Two of the four rotors of a pocket quadcopter turn clockwise seen from above; this is their propeller. Datum: top face of the motor can, on the shaft axis.
- Shaft: plain, 1.0 mm in diameter, ending 5.0 mm up.
- Motor nose: 2.5 mm in diameter, 0.5 mm high, and must not be rubbed.
- The frame around it has a 3.6 mm opening whose upper face lies at 1.1 mm.
- Neighbouring rotor axes are 83 and 87 mm away, and at blade height the aircraft's body comes within about 35 mm of the axis.
- Duty: 0.35 N thrust at about 28,000 rpm, with no more than 2.0 mN·m from the motor.
- Users replace it at home, without loose fasteners.
- It is hit often in crashes.
- 100,000 a year.

A plain shaft and no fasteners mean a press fit. The bore is 0.95 ± 0.03 mm, so it is 0.02 to 0.08 mm tight. At full torque the grip must carry 2.0 / 0.5 = 4 N at the shaft's surface.

The bore is 4.1 mm deep and the shaft bottoms in it. That sets the hub's underside at 0.9 mm, 0.4 mm above the motor nose, however hard it is pushed. A 2.8 mm neck enters the 3.6 mm opening with 0.4 mm all round, and a closed dome covers the shaft's end.

The two blades reach 29 mm, about 6 mm short of the body. Their pitch falls from 28° near the hub to 14° at the tip, because the tip moves faster through the air. Seen from above, the blade is widest, 7.1 mm, at 16 mm radius.

PP, injection moulded about 0.75 mm thick, bends in a crash where a stiffer plastic would snap.

The model, in build123d:

```python
"""Propeller A. Turns clockwise. Here z = 0 is the underside of the hub, 0.9 mm above the top face of the motor can; MOTOR_TOP and HUB_Z are heights above the ground on which the aircraft stands."""

import functools
import math
from build123d import *

DRAFT = 1.5
MOTOR_TOP = 27.6
SHAFT_OUT = 5
HUB_Z, HUB_D, HUB_H, NECK_D, NECK_H, HUB_BORE = 28.5, 4.6, 6.5, 2.8, 0.5, 0.95  # pushed on the motor's plain 1 mm shaft
BLADE_T = 0.75
BLADE = [  # radius, leading edge, trailing edge, height of the chord's middle, pitch angle
    (1.2, 1.5, -1.5, 2.6, 28), (4, 2.2, -2.3, 2.6, 28), (8, 2.9, -3.2, 2.5, 24), (12, 3.2, -3.7, 2.5, 21), (16, 3.3, -3.8, 2.6, 18),
    (20, 3.1, -3.4, 2.8, 16), (24, 2.6, -2.7, 3, 15), (27, 1.9, -1.8, 3.2, 14), (28.4, 1.2, -1.1, 3.3, 14), (29, 0.6, -0.4, 3.3, 14)]
CAMBER = 0.04
PIP_D = 1.4
PIP_HIGH = 0.3
BLADE_PIP_R = 4


def turned(*points):
    """A solid of revolution about z from (radius, height) corners."""
    with BuildPart() as solid:
        with BuildSketch(Plane.XZ):
            with BuildLine():
                Polyline(*points, close=True)
            make_face()
        revolve(axis=Axis.Z)
    return solid.part


def post(d, z0, z1, draft=DRAFT):
    """A round post of diameter d at z1 that widens toward its root at z0."""
    return turned((0, z0), (d / 2 + abs(z1 - z0) * math.tan(math.radians(draft)), z0), (d / 2, z1), (0, z1))


def blade_chord(row, hand):
    """Trailing edge, middle and leading edge of a blade section; hand = 1 turns anticlockwise seen from above."""
    r, lead, trail, high, pitch = row
    rise, chord = (lead - trail) / 2 * math.tan(math.radians(pitch)), lead - trail
    return [Vector(r, hand * trail, high - rise), Vector(r, hand * (lead + trail) / 2, high + CAMBER * chord), Vector(r, hand * lead, high + rise)]


def blade_section(row, hand):
    tail, middle, nose = blade_chord(row, hand)
    along = (nose - tail).normalized()
    up = Vector(1, 0, 0).cross(along) * hand
    half = min(BLADE_T, 0.6 * (nose - tail).length) / 2
    near = lambda p, way: p + (middle - p) * 0.3 + up * (0.1 * (middle - (nose + tail) / 2).length * 2 + way * half * 0.92)
    sides = [Edge.make_spline([tail, near(tail, way), middle + up * way * half, near(nose, way), nose], [up * way + along * 0.15, -up * way + along * 0.15]) for way in (1, -1)]
    return Face(Wire(sides))


@functools.cache
def propeller(hand):
    with BuildPart() as blade:
        loft([blade_section(row, hand) for row in BLADE])
    with BuildPart() as prop:
        with BuildSketch(Plane.YZ):
            with BuildLine():
                dome = HUB_H - HUB_D / 2 - 0.4
                Polyline((0, HUB_H), (0, 0), (NECK_D / 2, 0), (NECK_D / 2, NECK_H), (HUB_D / 2, NECK_H + 0.6), (HUB_D / 2, dome))
                EllipticalCenterArc((0, dome), HUB_D / 2, HUB_H - dome, start_angle=0, arc_size=90)
            make_face()
        revolve(axis=Axis.Z)
        with PolarLocations(0, 2):
            add(blade.part)
            if hand > 0:
                middle = blade_chord(next(row for row in BLADE if row[0] == BLADE_PIP_R), hand)[1]
                add(Pos(middle) * post(PIP_D, -0.1, -BLADE_T - PIP_HIGH))
        depth = MOTOR_TOP + SHAFT_OUT - HUB_Z  # the shaft bottoms in it
        add(turned((0, 0), (HUB_BORE / 2 + 0.25, 0), (HUB_BORE / 2, 0.3), (HUB_BORE / 2, depth), (0, depth)), mode=Mode.SUBTRACT)
    return prop.part


result = propeller(-1)
```
